A long pinion carries a robot's twist drive through the middle of another, hollow shaft. Dimensions are in mm from the crossing point of its axis and that of the gear it drives, a 17-tooth mitre gear, module 2.5, face 8.5. A 15 × 32 × 9 bearing stands at 30 and a 12 × 21 × 5 bearing at 177; both go on from the tail. A 12 mm lip seal follows at 185 to 190. Between the bearings the hollow shaft's bore is 17 mm. At 202 to 219.5 a coupling with an internal spline of 21 teeth, module 0.5, receives the tail, which must slide in and out. The fitter sets the gear mesh with shims of 0.2 to 0.8 mm at the front bearing. The motor gives 32 N m here at most, at 1,900 rpm; 1,200 are made yearly.

The bearings have to pass over the tail, so diameters fall in steps from the teeth: 15, 13, 12 and an 11.5 mm spline. Gear and shaft are one piece of 16MnCr5, turned, with milled mitre teeth and a hobbed spline. It is case hardened except at the spline, and the seats are ground.

A 19 mm shoulder ends at 29.5 mm and leaves 0.5 mm for the middle shim. The 13 mm length clears the hollow shaft by 2 mm all round. A circlip groove at 182.5 mm holds the rear bearing, again with room for a shim.

The weakest section is the 9.2 mm neck where the hob runs out. At 32 N m it sees 16 × 32,000 / (π × 9.2³) = 209 MPa in shear, which the tough core can take. A 4 mm centre hole in the tail supports this slender part during turning and grinding.

CAD program (FreeCAD, mm):

```python
"""Twist pinion."""

import math
import FreeCAD as App
import Part
from FreeCAD import Vector

ORIGIN = Vector(0, 0, 0)
PY = Vector(0, 1, 0)
PZ = Vector(0, 0, 1)


def steps(start, *lengths):
    """A stepped contour from z = start: each (diameter, z) runs at that diameter as far as z."""
    ends = [start, *(z for _, z in lengths)]
    return [point for (d, z1), z0 in zip(lengths, ends) for point in ((d, z0), (d, z1))]


LEAD_IN = 0.5
TIGHT = 0.01  # on a shaft under a bearing: m5
SHIM = 0.5
CIRCLIP = {12: (11.5, 1.1)}  # DIN 471: groove, its width
BEARING = {"6801": (12, 21, 5)}
CENTRE_HOLE = 4  # 60 degrees, in the tails of slender shafts
T_MITRE = (2.5, 17, 8.5, 27, 0.025)  # module, teeth, face, back, thin
MITRE_ROOT = 0.7


def tip(module, teeth):
    return module * (teeth + 2)


T_SPLINE = (0.5, 21, 199, 218.5, 0.06)  # module, teeth, z0, z1, thin
T_REAR_BEARING = 177
T_NECK = steps(195, (9.2, T_SPLINE[2]))
T_CIRCLIP = T_REAR_BEARING + BEARING["6801"][2] + SHIM
T_PINION_SHANK = (
    steps(
        T_MITRE[3],
        (19, 30 - SHIM),
        (15 + TIGHT, 40),
        (13, T_REAR_BEARING - 2),
        (12 + TIGHT, T_CIRCLIP),
        (CIRCLIP[12][0], T_CIRCLIP + CIRCLIP[12][1]),
        (12 + TIGHT, 191),
    )
    + T_NECK
    + steps(202, (tip(*T_SPLINE[:2]), T_SPLINE[3]))
)


def revolved(points):
    """A solid of revolution about z from a closed contour of (diameter, z)."""
    corners = [Vector(d / 2, 0, z) for d, z in points]
    profile = Part.Face(Part.makePolygon(corners + corners[:1]))
    return profile.revolve(ORIGIN, PZ, 360)


def contour(outside, inside):
    """The closed contour of a turned piece, up the outside and down the bore, with its square outer corners broken."""
    points, broken = outside + inside[::-1], []
    for before, point, after in zip([points[-1], *points], points, [*points[1:], points[0]]):
        a = Vector((point[0] - before[0]) / 2, point[1] - before[1], 0)
        b = Vector((after[0] - point[0]) / 2, after[1] - point[1], 0)
        square = abs(a.dot(b)) < 1e-9 and a.x * a.y == 0
        if square and point[0] and a.cross(b).z > 0 and min(a.Length, b.Length) > 1.5 * LEAD_IN:
            a.normalize()
            b.normalize()
            broken.append((point[0] - 2 * LEAD_IN * a.x, point[1] - LEAD_IN * a.y))
            broken.append((point[0] + 2 * LEAD_IN * b.x, point[1] + LEAD_IN * b.y))
        else:
            broken.append(point)
    return broken


def flank(module, teeth, thin, count=5):
    """Points (radius, half the gap's angle) up one involute flank, from the root to the tip."""
    pitch = module * teeth / 2
    base, root, top = pitch * math.cos(math.radians(20)), pitch - 1.25 * module, pitch + module

    def involute(radius):
        angle = math.acos(min(base / radius, 1))
        return math.tan(angle) - angle

    low = max(base, root)
    radii = [low + (top - low) * (k / (count - 1)) ** 1.5 for k in range(count)]
    return [
        (r, (math.pi / 2 + thin) * module / (2 * pitch) + involute(r) - involute(pitch))
        for r in [root] * (root < base) + radii
    ]


def line(a, b):
    return Part.LineSegment(a, b).toShape()


def arc(a, b, c):
    return Part.Arc(a, b, c).toShape()


def toothed(gear):
    """The ring of a spur gear's teeth, one of them on +x."""
    module, teeth, z0, z1, thin = gear
    side, step = flank(module, teeth, thin), 2 * math.pi / teeth

    def placed(middle, s):
        return [Vector(r * math.cos(middle + s * a), r * math.sin(middle + s * a), z0) for r, a in side]

    edges = []
    for k in range(teeth):
        rising = placed((k - 0.5) * step, 1)
        falling = placed((k + 0.5) * step, -1)
        following = placed((k + 0.5) * step, 1)
        edges += [
            line(rising[0], rising[1]),
            arc(rising[1], rising[-3], rising[-1]),
            line(rising[-1], falling[-1]),
            arc(falling[-1], falling[-3], falling[1]),
            line(falling[1], falling[0]),
            line(falling[0], following[0]),
        ]
    return Part.Face(Part.Wire(edges))


def tooth_gaps(gear):
    """What the hob takes away."""
    module, teeth, z0, z1, thin = gear
    around = Part.makeCylinder(tip(module, teeth) / 2 + 1, z1 - z0, Vector(0, 0, z0))
    return around.cut(toothed(gear).extrude(Vector(0, 0, z1 - z0)))


def cone_distance(module, teeth):
    return module * teeth / math.sqrt(2)


def mitre_blank(gear, shank):
    """The turned blank of a mitre gear on its shank: toe, face cone and back cone."""
    module, teeth, face, back, thin = gear
    heel, rise = module * teeth / 2, module / math.sqrt(2)
    toe = 1 - face / cone_distance(module, teeth)
    front = round(toe * (heel + 1.25 * rise) + 1)
    head = [
        (2 * toe * (heel + rise), toe * (heel - rise)),
        (2 * (heel + rise), heel - rise),
        (2 * (2 * heel - back), back),
    ]
    hollow = [(head[0][0] - 0.6, head[0][1]), (2 * (2 * toe * heel - front) - 0.6, front)]
    blank = revolved(contour(head + shank, hollow + [(0, front), (0, shank[-1][1])]))
    # the seam lies in a tooth gap, so that every tooth keeps a whole tip
    return blank.rotated(ORIGIN, PZ, 180 / teeth)


def mitre_gap(gear):
    """Half of one tooth gap on the back cone, as (across, above the pitch line), from the edge of the root's flat to past the tip."""
    module, teeth, face, back, thin = gear
    virtual = teeth * math.sqrt(2)
    side = [
        (r * math.sin(a), r * math.cos(a) - module * virtual / 2)
        for r, a in flank(module, virtual, thin)[-5:]
    ]
    x0, floor, (x1, y1) = side[0][0], -1.25 * module, side[-1]
    bulge = MITRE_ROOT * (1 - math.sqrt(0.5))
    return [
        (x0 - MITRE_ROOT, floor),
        (x0 - bulge, floor + bulge),
        (x0, floor + MITRE_ROOT),
        side[0],
        side[2],
        side[4],
        (x1 + 0.7, y1 + 1),
    ]


def mitre_gear(gear, shank):
    """A straight mitre gear on its shank, with a tooth on +x; the flanks run to the apex."""
    module, teeth, face, back, thin = gear
    half, reach = mitre_gap(gear), cone_distance(module, teeth)
    along = Vector(1, 0, 1).normalize()
    up = Vector(1, 0, -1).normalize()
    sections = []
    for share in (1 - (face + 1.5) / reach, 1 + 1.5 / reach):
        p, q = (
            [along * (reach * share) + PY * (s * x * share) + up * (y * share) for x, y in half]
            for s in (1, -1)
        )
        sections.append(Part.Wire([
            arc(p[0], p[1], p[2]),
            line(p[2], p[3]),
            arc(p[3], p[4], p[5]),
            line(p[5], p[6]),
            line(p[6], q[6]),
            line(q[6], q[5]),
            arc(q[5], q[4], q[3]),
            line(q[3], q[2]),
            arc(q[2], q[1], q[0]),
            line(q[0], p[0]),
        ]))
    gap = Part.makeLoft(sections, True, True)
    gaps = [gap.rotated(ORIGIN, PZ, (k + 0.5) * 360 / teeth) for k in range(teeth)]
    return mitre_blank(gear, shank).cut(gaps)


def centre_hole(shank):
    end = shank[-1][1]
    depth = CENTRE_HOLE / 2 / math.tan(math.radians(30))
    return Part.makeCone(0, CENTRE_HOLE / 2, depth, Vector(0, 0, end - depth))


pinion = mitre_gear(T_MITRE, T_PINION_SHANK)
pinion = pinion.cut([centre_hole(T_PINION_SHANK), tooth_gaps(T_SPLINE)])

result = pinion
Part.show(result)
```
